Where a servo's lead leaves its plastic case, three wires of 1.5 mm, lying side by side, need protection from sharp bends and from pulls on the solder joints inside. The case wall is 1.2 mm thick and has a notch 5.8 mm wide at its foot, opening to 6.1 mm at the top, and 3.0 mm high once the next housing closes it; inside the wall there is room 8.2 mm wide and 3.2 mm high. The servo works in road dust at -10 to 50 °C, and 60,000 are built a year.

The part must bend with the wires and grip them, so it is a TPE, injection moulded. The mould parts through the middle, and a slide forms the wire passage.

The passage is a slot of 4.5 x 1.5 mm, exactly the three wires side by side. The neck is 3.3 mm high in a notch of 3.0 mm, so closing the case squeezes it by 0.3 mm onto the wires and fills the notch against dust. It is 1.35 mm long, for the 1.2 mm wall.

Inside, a flange 7.6 mm wide and 1 mm thick stands about 0.8 mm past the notch on each side, to keep the boot in the wall. The squeeze alone wouldn't keep the wires in the boot: 0.3 mm on 1.8 mm of soft TPE, with a modulus of about 4 MPa, gives 0.7 MPa on 4.5 x 1.2 mm, or 4 N, and with a friction of 0.5 on both faces the lead would slip at about 4 N. A tug by hand is several times that and would reach the solder joints, so the wires are glued into the passage over its whole 8.35 mm, with a thin, flexible cyanoacrylate that runs in beside them once the boot is at its place on the lead. The middle wire has the least bond, a strip about 0.7 mm wide along its top and another along its bottom: its third of 20 N is 0.6 MPa there, which is little for such a glue. It doesn't bond silicone, so PVC insulation is asked of the lead's designer. The tug then comes on the flange, and a soft TPE wouldn't hold it there either: 20 N on the roots of the two ears, 3 x 1 mm each, is 3.3 MPa, against a shear modulus of about 1.3 MPa, so they would fold and slip out through the notch. The TPE is therefore a polyurethane (TPU), which takes the glue well, in a firm grade of about 90 Shore A, with a modulus of about 20 MPa and a shear modulus of about 6.7 MPa: the ears then give by about 0.4 mm, and the boot still bends with the wires. Its squeeze is five times that of the soft TPE and would hold the lead to about 18 N when new, but it relaxes with time and can't replace the glue. A pull of 20 N on the first glued boots, closed in their case, has yet to confirm it. Outside, the boot runs 6 mm along the wires and tapers from 6.6 x 3.6 to 5.8 x 3.0 mm. It is therefore stiffest at the case and spreads the bend.

The model, in CadQuery:

```python
"""Boot, of TPU, 90 Shore A. Along x, with its origin where it meets the case's outside."""

import cadquery as cq

INSIDE_R = 0.5
PAD_EDGE = 0.2
WIRE_D = 1.5
BOOT_L, BOOT_ROOT, BOOT_TIP, BOOT_CORNER = 6.0, (6.6, 3.6), (5.8, 3.0), 1.1
BOOT_NECK, BOOT_NECK_L, BOOT_FLANGE, BOOT_FLANGE_T = (5.8, 3.3), 1.35, (7.6, 3.0), 1.0


def wire_passage():
    """Takes the three wires side by side, at exactly their size; flexible cyanoacrylate holds them over its whole length."""
    return (
        cq.Workplane("YZ", origin=(-BOOT_L, 0, 0))
        .slot2D(3 * WIRE_D, WIRE_D)
        .extrude(BOOT_L + BOOT_NECK_L + BOOT_FLANGE_T)
    )


def section(size, radius):
    return cq.Sketch().rect(*size).vertices().fillet(radius).reset()


boot = (
    cq.Workplane("YZ", origin=(-BOOT_L, 0, 0))
    .placeSketch(
        section(BOOT_TIP, BOOT_CORNER),
        section(BOOT_ROOT, BOOT_CORNER).moved(cq.Location(cq.Vector(0, 0, BOOT_L))),
    )
    .loft()
    .faces("<X")
    .edges()
    .fillet(PAD_EDGE)
)
# neck and inner flange
neck = cq.Workplane("YZ").placeSketch(section(BOOT_NECK, INSIDE_R)).extrude(BOOT_NECK_L)
flange = (
    cq.Workplane("YZ", origin=(BOOT_NECK_L, 0, 0))
    .placeSketch(section(BOOT_FLANGE, INSIDE_R))
    .extrude(BOOT_FLANGE_T)
)

result = boot.union(neck).union(flange).cut(wire_passage())
```
